A slide with a heavy overhung head is driven across its carriage by two pinions on one upright shaft. Each pinion runs on a rack; this is that rack.

Datum: pitch line, and the carriage's middle.

- Pinion: module 4, 25 teeth, 20 degrees, 30 wide. Its axis runs from 550 on one side of the middle to 250 on the other.
- The rack lies flat on a channel 1,290 long. The channel has metal deep enough for threads only along a line 23.5 behind the pitch line.
- A plate is bolted across each end of the channel, and covers part of the rack's end too.
- One pinion may take the whole peak force of 4.5 kN.
- Backlash is set at assembly and must then stay.
- Open to dust, greased by hand.
- 40 a year, top and bottom alike.

Peak force on one tooth sets the material: 4,500 / (30 × 4 × 0.48) = 78 N/mm², which C45 carries without hardening. Bright flat bar, 50 × 30, needs no facing. It is sawn to 1,286, so the teeth run 93 past the pinion's furthest place. Then it is toothed along one edge. That is 2 shorter at each end than the channel, to leave room between the plates on the channel's ends: a rack of the full 1,290, cut a little long or pushed along by the 0.5 that the screws allow, holds a plate off the channel.

Eight 9 mm holes for M8 screws follow the line where the channel has depth. They stand 165 apart, and their play lets the rack be pushed in or out until the backlash is right. Two 8 mm dowel holes, 495 either side of the middle, are reamed through into the channel only after that. From then on the dowels hold the setting and the screws only clamp.

The holes are symmetrical about the middle, and one pattern serves both racks. The teeth are not symmetrical: on a rack turned over end for end they stand 2.5 out of step, and the screws' play gives only 0.5. Both pinions turn with one shaft, so both racks must lie the same way up, the lower one hanging by its upper face. Nothing else on the part shows that face, so an arrow that points to it is stamped 0.3 deep into the middle of the back edge, which lies free on both racks. On the face itself a stamp would lie in the lower rack's joint.

The model, in FreeCAD:

```python
"""Rack. x counts from the vehicle's rear axle, so the pitch line lies at x = 1766; y = 0 is the carriage's middle, and z = 0 the rack's underside."""

import math
import FreeCAD as App
import Part
from FreeCAD import Vector

CLEAR = {3: 3.4, 4: 4.5, 5: 5.5, 6: 6.6, 8: 9, 10: 11, 12: 13.5, 14: 15.5, 16: 17.5, 20: 22}  # ISO 273


def grid(us, vs):
    return [(u, v) for u in us for v in vs]


def pair(size, about=0):
    return (about - size, about + size)


def row(count, pitch, about=0):
    return [about + (k - (count - 1) / 2) * pitch for k in range(count)]


HEAD_Y = -320
CHANNEL = (110, 60, 15)
BACK_X = 1640
CROSS_HALF = 645
CROSS_X = BACK_X + CHANNEL[0] / 2
MODULE, PINION_TEETH, RACK, RACK_X = 4, 25, (50, 30), 1720
RACK_PITCH_X, RACK_SCREWS = RACK_X + RACK[0] - MODULE, grid([CROSS_X + (CHANNEL[0] - CHANNEL[2]) / 2], row(8, 165))
RACK_DOWELS = grid([RACK_SCREWS[0][0]], pair(495))  # reamed once the backlash is set
SHIFT_AXIS = (RACK_PITCH_X + MODULE * PINION_TEETH / 2, -150)


def outline(points):
    """A face bounded by a polygon."""
    return Part.Face(Part.makePolygon([*points, points[0]]))


def mirrored(half):
    """The corners of an outline that is symmetric about its first axis, from those of one half."""
    return [*half, *[(u, -v) for u, v in reversed(half)]]


def holes(points, d):
    """Cylinders for round holes through the rack."""
    return [Part.makeCylinder(d / 2, RACK[1] + 2, Vector(x, y, -1)) for x, y in points]


BACKLASH = 0.2
END_GAP = 2  # to the plate on each end of the channel
RACK_GAPS = [HEAD_Y + SHIFT_AXIS[1] + k * math.pi * MODULE for k in range(-13, 89)]  # a gap stands at the pinion


def make_rack():
    half, lean = math.pi * MODULE / 4 + BACKLASH / 2, math.tan(math.radians(20))
    gap = mirrored([(MODULE, -half - MODULE * lean), (-1.25 * MODULE, -half + 1.25 * MODULE * lean)])
    low, high = pair(CROSS_HALF - END_GAP)

    points = [Vector(RACK_X, low, 0), Vector(RACK_X + RACK[0], low, 0)]
    for y in RACK_GAPS:
        points += [Vector(RACK_PITCH_X + u, y + v, 0) for u, v in gap]
    points += [Vector(RACK_X + RACK[0], high, 0), Vector(RACK_X, high, 0)]
    rack = outline(points).extrude(Vector(0, 0, RACK[1]))

    rack = rack.cut(holes(RACK_SCREWS, CLEAR[8]) + holes(RACK_DOWELS, 8))

    arrow = [(-5, 10), (0, 20), (5, 10), (4, 10), (0, 18), (-4, 10)]  # a stamped arrow points to the upper face
    return rack.cut(outline([Vector(RACK_X, y, z) for y, z in arrow]).extrude(Vector(0.3, 0, 0)))


result = make_rack()
Part.show(result)
```
